Four planet gears turn on pins that stand out of a 420 steel carrier. This part ties the pins' free ends together, so that they don't bend as cantilevers, and keeps the planets on.

The pins are 420 steel, on a 10.8 mm circle, 90° apart. Each has a 2.96 mm shoulder, and beyond it an end of 2.52 mm diameter and 1.4 mm length, with a 0.3 mm chamfer at its tip. Measure from the shoulders, which also set the planets' end play. A thrust washer of the next stage, 5 mm inside and 10 mm outside, lies 1.7 mm behind them and may float forward until it touches this part. Pin ends must not reach it.

A 4.68 mm sun gear passes through the middle at a different speed. The whole turns inside ring teeth that open to 17.1 mm. Each pin carries 46 N, shared by both ends, at up to 134 °C. One per drive, 3,000 a year.

A flat disc does this, turned from bar, with its pin holes drilled and reamed: a drill alone can cut more than 0.02 mm over size, and the press fit would be lost. Its four 2.5 mm holes are 0.02 mm under the pin ends and are pressed on until the disc meets the shoulders, so no gauge is needed for the end play.

At 1.5 mm thick it leaves the pin ends 0.1 mm below its surface, so the washer runs on the disc and not on the pins. Strength doesn't decide the thickness: between the chamfers of hole and pin, 1 mm of the pin end bears, and 23 N on 2.5 × 1 mm is 9 MPa.

The outside is 16.6 mm, 0.25 mm clear of the ring teeth all round. The 5.2 mm centre hole clears the sun by 0.26 mm. That leaves about 1.6 mm of metal on both sides of each pin hole.

I choose 430 because it expands like the 420 pins and carrier. An austenitic steel would widen the pin circle by about 0.009 mm more at 134 °C and pull the pins out of line.

The part in CadQuery (millimetres):

```python
"""Output cover."""

import cadquery as cq

EDGE = 0.15  # chamfer of the outside and the centre hole
MODULE = 0.3
SUN_TEETH, PLANET_TEETH = 13, 23
ORBIT_R = MODULE * (SUN_TEETH + PLANET_TEETH) / 2
OUTPUT_PLANETS = 4
OUTPUT_HOLE_D = 2.5
PIN_HOLE_EDGE = 0.1
CARRIER_D = 16.6
OUTPUT_COVER_T = 1.5
COVER_BORE = 5.2

result = (
    cq.Workplane("XY")
    .circle(CARRIER_D / 2)
    .circle(COVER_BORE / 2)
    .extrude(OUTPUT_COVER_T)
    .edges("%CIRCLE")
    .chamfer(EDGE)
    .polarArray(ORBIT_R, 0, 360, OUTPUT_PLANETS)
    .circle(OUTPUT_HOLE_D / 2)
    .cutBlind(OUTPUT_COVER_T)
    .faces("<Z")
    .edges(cq.selectors.RadiusNthSelector(0))
    .chamfer(PIN_HOLE_EDGE)
)
```
